A wheel for the third gear of a micro servo: it takes torque from one pinion and hands it to another on its own axis. Heights are from the case's underside.

1. Driven at 2.75:1 by a 12-tooth pinion: module 0.3, 25°, shift +0.55, tips Ø4.45, axis 6.4 mm away, teeth free between 18.8 and 20.35.
2. Sits on a 9-tooth pinion (module 0.3, 25°, shift +0.45, root Ø2.22) whose teeth are turned down to Ø3.0 from 18.95 to 20.25. Above that they stand at Ø3.5.
3. Passes on 0.23 N·m in a stall.
4. Other gears turn below 18.9 and above 20.4. The case leaves a radius of 4.85 round the axis.
5. Greased, in a closed case.
6. 3,000 wanted each year, cut with a module 0.3 hob.

2.75 × 12 gives 33 teeth. Unshifted they would need centres of 6.75 mm; a shift of −1.55 brings the mesh to 6.4 and the tips to 9.57 mm. That is only 0.025 from the driving pinion's roots, so I turn the tips down to 9.44, which leaves 0.09 there and 0.13 to the case.

The thickness is 1.3 mm, the whole length of the turned-down teeth, with 0.05 mm to the gear below and 0.15 to the one above. In a stall the rim takes 0.23 / 0.0045 = 51 N. I choose 16MnCr5, turned, broached, hobbed and case-hardened.

The hole is broached to the pinion's own tooth form, from 2.5 to 3.02 mm across, with 0.01 mm of play. Nine flanks of about 0.25 × 1.3 mm share 167 N, or 57 MPa, so the shape carries the torque. Retaining compound fills the play and keeps the wheel from slipping down off the teeth. A plain round press fit would have just a 3 mm bore to grip. The hole is smaller than the full teeth, which therefore stop the wheel at its height. One mouth has a 0.1 mm lead-in.

CAD program (build123d, mm):

```python
"""Third wheel; z = 0 is its lower face, 18.95 above the case's underside."""

import math
from typing import NamedTuple
from build123d import *

LEAD_IN = 0.3


class Gear(NamedTuple):
    teeth: int
    shift: float
    tip: float  # outside diameter
    low: float  # levels of its two faces
    high: float
    backlash: float = 0.01  # comes off each tooth's thickness

    @property
    def root(self):
        return MODULE * (self.teeth - 2.5 + 2 * self.shift)

    @property
    def width(self):
        return self.high - self.low


MODULE, PRESSURE_ANGLE = 0.3, 25
THIRD_WHEEL = Gear(33, -1.55, 9.44, 18.95, 20.25)
THIRD_PINION = Gear(9, 0.45, 3.5, 18.95, 24.05, 0.005)
STUB_HEIGHT = 0.4
STUB_CLEAR = 0.12
STUB_PLAY = 0.01
STUB_LEAD_IN = 0.1


def polar(radius, angle):
    return radius * math.cos(angle), radius * math.sin(angle)


def lead_in(x, z, d, size=LEAD_IN, way=1, arc=360):
    """The cone that chamfers the mouth of a seat which opens up (1) or down (-1), over an arc about +x."""
    with BuildPart() as cone:
        with Locations(Plane((x, 0, z), x_dir=(*polar(1, -way * math.radians(arc / 2)), 0), z_dir=(0, 0, way))):
            add(Solid.make_cone(d / 2 - size, d / 2 + size, 2 * size, Plane.XY.offset(-2 * size), arc))
    return cone.part


def half_tooth(gear, radius):
    """Half the angle that a hobbed tooth takes up at this radius: the fillet that the hob's corner leaves, and the involute above it."""
    involute = lambda a: math.tan(a) - a
    alpha, pitch, root = math.radians(PRESSURE_ANGLE), MODULE * gear.teeth / 2, gear.root / 2
    roll = math.sqrt(max(radius ** 2 - root ** 2, 0))
    if roll * math.tan(alpha) < pitch - root:
        corner = MODULE * (math.pi / 4 - 1.25 * math.tan(alpha)) + gear.backlash / 2
        return math.pi / gear.teeth + (roll - corner) / pitch - math.atan(roll / root)
    thickness = MODULE * (math.pi / 2 + 2 * gear.shift * math.tan(alpha)) - gear.backlash
    return thickness / (2 * pitch) + involute(alpha) - involute(math.acos(pitch * math.cos(alpha) / radius))


def gear_outline(gear):
    """Hobbed teeth, the first on +x."""
    root, tip = gear.root / 2, gear.tip / 2
    radii = [root + (tip - root) * (k / 8) ** 2 for k in range(9)]
    step = 2 * math.pi / gear.teeth
    with BuildSketch() as sketch:
        with BuildLine():
            for k in range(gear.teeth):
                rise, fall = ([polar(r, k * step + side * half_tooth(gear, r)) for r in radii] for side in (-1, 1))
                Spline(rise)
                RadiusArc(rise[-1], fall[-1], -tip)
                Spline(fall[::-1])
                RadiusArc(fall[0], polar(root, (k + 1) * step - half_tooth(gear, root)), -root)
        make_face()
    return sketch.sketch


def stub_d(pinion):
    """A pinion's teeth are turned down to this diameter where they carry its wheel."""
    return round(pinion.root + 2 * STUB_HEIGHT, 1)


def wheel_pilot(pinion):
    return round(pinion.root + 2 * STUB_CLEAR, 1)


def wheel_socket(pinion):
    """Corners of the broached hole in a wheel. It follows the flanks of the pinion's turned-down teeth, with play all round."""
    inner, outer = wheel_pilot(pinion) / 2, stub_d(pinion) / 2 + STUB_PLAY
    flank = [(r, half_tooth(pinion, r) + STUB_PLAY / r) for r in (inner + (outer - inner) * k / 3 for k in range(4))]
    tooth = [*((r, -a) for r, a in flank), (outer, 0), *flank[::-1]]
    return [polar(r, 2 * math.pi * k / pinion.teeth + a) for k in range(pinion.teeth) for r, a in tooth]


gear = THIRD_WHEEL
pinion = THIRD_PINION

with BuildPart() as part:
    with BuildSketch():
        add(gear_outline(gear))
        Polygon(*wheel_socket(pinion), align=None, mode=Mode.SUBTRACT)
    extrude(amount=gear.width)
    add(lead_in(0, gear.width, wheel_pilot(pinion), STUB_LEAD_IN), mode=Mode.SUBTRACT)

result = part.part
```
